- Holds two horizontal plates 86.9 mm apart inside the base of a small indoor robot.
- Lower plate: steel, 6.35 thick, with a 10.2 mm hole on the pillar's axis. It fixes where the pillar stands.
- Upper plate: aluminium, 4.76 thick, with an 8.2 mm hole. Two other pillars already locate this plate, so this one must not fight them.
- Screws: M6 with a 13.6 mm flange under the head, 12 long from below and 16 long from above. A plain M6 cap head, 10 mm across, would drop into the 10.2 mm hole and clamp nothing.
- Load: allow the whole loaded robot, 785 N, on one pillar.
- It must be held from turning while it is tightened from either end, in a crowded space.
- Dry interior; 12,000 a year.

Eight of these share one plate with two locating pillars, so each may be positioned at one end only. The foot gets a 10 mm spigot, 4 long, for the 10.2 hole. The top is flat, and an M6 screw in the 8.2 hole has 1.1 mm of freedom all round.

I turn it from 15.875 mm hexagon bar in 6061-T6. The bar's own flats take a spanner, so nothing has to be milled, which counts at 12,000 a year. The shoulders are chamfered just enough to break the hexagon's corners.

Each end has an M6 thread 15 deep. The smallest bearing face is the ring round the spigot, about 135 mm², so 785 N presses it with 6 MPa. Strength does not set the size; room for thread, spigot and shoulder does.

The model, in CadQuery:

```python
"""Short pillar."""

import math
import cadquery as cq

PLATE = 4.76
HEAVY_PLATE = 6.35
TAP_DRILL = {3: 2.5, 4: 3.3, 5: 4.2, 6: 5, 8: 6.8}
DRILL_POINT = 140
LEAD_IN = 0.5
SPIGOT = {6: 10, 8: 12}
SPIGOT_L = 4
DECK_TOP = 195
DECK_Z = DECK_TOP - PLATE
PILLAR_FLATS = 15.875
PILLAR_D = 18.5
END_THREAD = {5: (15, 18), 6: (15, 19), 8: (18, 23)}  # depths of thread and drill in blind holes
CASTOR_H = 97
BRIDGE_TOP = CASTOR_H + HEAVY_PLATE


def turned(*points):
    """A solid of revolution about Z through (r, z) corners."""
    return cq.Workplane("XZ").polyline(points).close().revolve(360, (0, 0, 0), (0, 1, 0))


def end_thread(size):
    """A blind tapped hole that goes down from z = 0, with its lead-in and the drill's point."""
    thread, depth = END_THREAD[size]
    core = TAP_DRILL[size] / 2
    point = core / math.tan(math.radians(DRILL_POINT / 2))
    return turned((0, 0), (size / 2 + LEAD_IN, 0), (size / 2, -LEAD_IN), (size / 2, -thread), (core, -thread), (core, -depth), (0, -depth - point))


def spigoted(d, length, spigot, reach):
    """A round between two shoulders, with a spigot beyond the lower one."""
    return turned(
        (0, -reach),
        (spigot / 2 - LEAD_IN, -reach),
        (spigot / 2, -reach + LEAD_IN),
        (spigot / 2, 0),
        (d / 2 - LEAD_IN, 0),
        (d / 2, LEAD_IN),
        (d / 2, length - LEAD_IN),
        (d / 2 - LEAD_IN, length),
        (0, length),
    )


def tapped_post(d, length, thread):
    hole = end_thread(thread)
    return (
        spigoted(d, length, SPIGOT[thread], SPIGOT_L)
        .cut(hole.translate((0, 0, length)))
        .cut(hole.rotate((0, 0, 0), (1, 0, 0), 180).translate((0, 0, -SPIGOT_L)))
    )


length = DECK_Z - BRIDGE_TOP

hexagon = (
    cq.Workplane("XY")
    .polygon(6, PILLAR_FLATS / math.cos(math.radians(30)))
    .extrude(length + SPIGOT_L, both=True)
)

result = tapped_post(PILLAR_D, length, 6).intersect(hexagon)
```
